Between the upper and lower doors of a delivery robot runs a lit bar with an oval window in its middle. This part carries the lights and the window. Distances are from the middle of the bar and from the front face of the aluminium lip behind it.

- The doors' edges lie 11 above and 11 below the middle. Round the window they are cut away, 2 clear of it.
- The body's front skin is 22 ahead of the lip in the middle and about 12 at the ends, 155 out.
- LED strips 10 wide and 2 thick, and lenses over them, need 5.5 behind the skin. The strips run from 42 out to the ends.
- Window: oval, 80 x 38, bonded on, with a small sensor inside.
- Lip: its flat face runs 130 out either side, from 4 above the middle to 9 below. M3 nuts 105 either side and 2 below the middle. Leads pass through 7 mm holes at 0 and 55 either side, also 2 below.
- Guests lean on the bar.
- No light may shine through it.
- 2,000 a year.

The lights fix where the surface lies: 5.5 behind the skin and following its curve, so lens and strip have the same depth all along. From there I need only a plate 3 thick, 18 high and 310 long, which leaves 2 to each door. In the middle it widens to an oval that seats the window.

Black ABS is opaque, and injection moulding gives curve, bosses and holes in one shot, all along one pull.

The screws must sit where the LED strips run. So they are countersunk M3, in bosses 8 across that reach back to the lip, and their heads lie just under the surface. The strip covers them.

Two screws alone would let a long thin bar bend under a hand. Six pins, 28, 78 and 125 out on each side, reach the lip and pass the push to it.

Three holes face those in the lip, so the leads go straight through. The middle one is 7 mm, as in the lip. At that size the outer two would reach 5.5 below the middle and the strip over them only 5, so light would get through a sliver 0.5 high at each. So these two are 5 mm: they end 4.5 below, under the strip, and still pass a few thin wires. The gate is at the top of the oval, which the window covers.

The part in CadQuery (millimetres):

```python
"""Divider trim. The bar between the tiers, which carries the front lamps and the oval.

The origin is on the floor under the robot's centre, and z points up. The bar's middle is at x = 0, z = 658, and the lip's front face at y = -166.
"""

import math
import cadquery as cq

WALL = 3  # the large moulded covers
GAP = 2
DRAFT = 1
SIDES = (1, -1)  # the robot faces -y, so its left is +x
BASE_R = 250
SQUARE_PLAN = (197, 188, 133, 124, 58)
HALF_D = SQUARE_PLAN[1]
DOOR_HALF = 156
BELT_Z, BELT_H = 658, 18  # light belt
LENS_T = 2
LAMP_GAP = 1.5
TAPE_T = 2
SINK = LENS_T + LAMP_GAP + TAPE_T  # depth of the bar's face behind the skin
OVAL_W = 80
OVAL_H = 38
SHELF_SCREW_Z = 656
SHELF_FRONT = -166
TRIM_SCREW_X = 105
TRIM_LEAD_X = 55


def rods(d, a, b, points):
    """Round rods along y from level a to b."""
    return cq.Workplane("XZ", origin=(0, a, 0)).pushPoints(points).circle(d / 2).extrude(a - b)


def cones(d, a, b, points, draft):
    """Round bosses along y from level a to b, d across at a and wider toward b by the draft."""
    cone = cq.Solid.makeCone(d / 2, d / 2 + (a - b) * math.tan(math.radians(draft)), a - b)
    return (
        cq.Workplane("XZ", origin=(0, a, 0))
        .pushPoints(points)
        .eachpoint(lambda loc: cone.moved(loc), True)
        .combine()
    )


def column(inset):
    """The square part of the body at the belt, solid: four cambered sides and four corners, all tangent."""
    a, b, cx, cy, r = SQUARE_PLAN
    side, end = (((p - c) ** 2 + d**2 - r**2) / (2 * (p - c - r)) - r for p, c, d in ((a, cx, cy), (b, cy, cx)))
    first, last = math.asin(cy / side), math.acos(cx / end)
    (px, py), (mx, my), (qx, qy) = (
        (cx + (r - inset) * math.cos(t), cy + (r - inset) * math.sin(t)) for t in (first, (first + last) / 2, last)
    )
    return (
        cq.Workplane("XY", origin=(0, 0, BELT_Z - 30))
        .moveTo(px, -py)
        .threePointArc((a - inset, 0), (px, py))
        .threePointArc((mx, my), (qx, qy))
        .threePointArc((0, b - inset), (-qx, qy))
        .threePointArc((-mx, my), (-px, py))
        .threePointArc((inset - a, 0), (-px, -py))
        .threePointArc((-mx, -my), (-qx, -qy))
        .threePointArc((0, inset - b), (qx, -qy))
        .threePointArc((mx, -my), (px, -py))
        .close()
        .extrude(60)
    )


TRIM_SCREWS = [(s * TRIM_SCREW_X, SHELF_SCREW_Z) for s in SIDES]
TRIM_WAYS = [(x, SHELF_SCREW_Z) for x in (-TRIM_LEAD_X, 0, TRIM_LEAD_X)]
TRIM_RESTS = [(s * x, SHELF_SCREW_Z + 2) for x in (28, 78, 125) for s in SIDES]
TRIM_HEAD_Y, TRIM_WAY_D = SHELF_FRONT - 12, 7
LAMP_WAY_D = 5  # the outer two end under the LED strips, so that no light gets through

oval = (
    cq.Workplane("XZ", origin=(0, -150, BELT_Z))
    .ellipse(OVAL_W / 2, OVAL_H / 2)
    .extrude(BASE_R - 150)
)
rests = cones(3.5, SHELF_FRONT, -HALF_D, TRIM_RESTS, DRAFT).intersect(column(SINK + WALL / 2))

trim = (
    cq.Workplane("XZ", origin=(0, -150, BELT_Z))
    .rect(2 * DOOR_HALF - GAP, BELT_H)
    .extrude(BASE_R - 150)
    .union(oval)
    .intersect(column(SINK).cut(column(SINK + WALL)))
    .union(rests)
    .union(cones(8, SHELF_FRONT, SHELF_FRONT - 11, TRIM_SCREWS, DRAFT))
    .cut(cones(3.6, SHELF_FRONT, -HALF_D, TRIM_SCREWS, -0.6))
    .cut(cones(2.8, TRIM_HEAD_Y + 1.96, TRIM_HEAD_Y - 0.1, TRIM_SCREWS, 45))  # ISO 10642 M3
    .cut(rods(6.92, TRIM_HEAD_Y - 0.1, -HALF_D, TRIM_SCREWS))
    .cut(rods(TRIM_WAY_D, SHELF_FRONT, -HALF_D, TRIM_WAYS[1:2]))
    .cut(rods(LAMP_WAY_D, SHELF_FRONT, -HALF_D, TRIM_WAYS[::2]))
)

result = trim
```
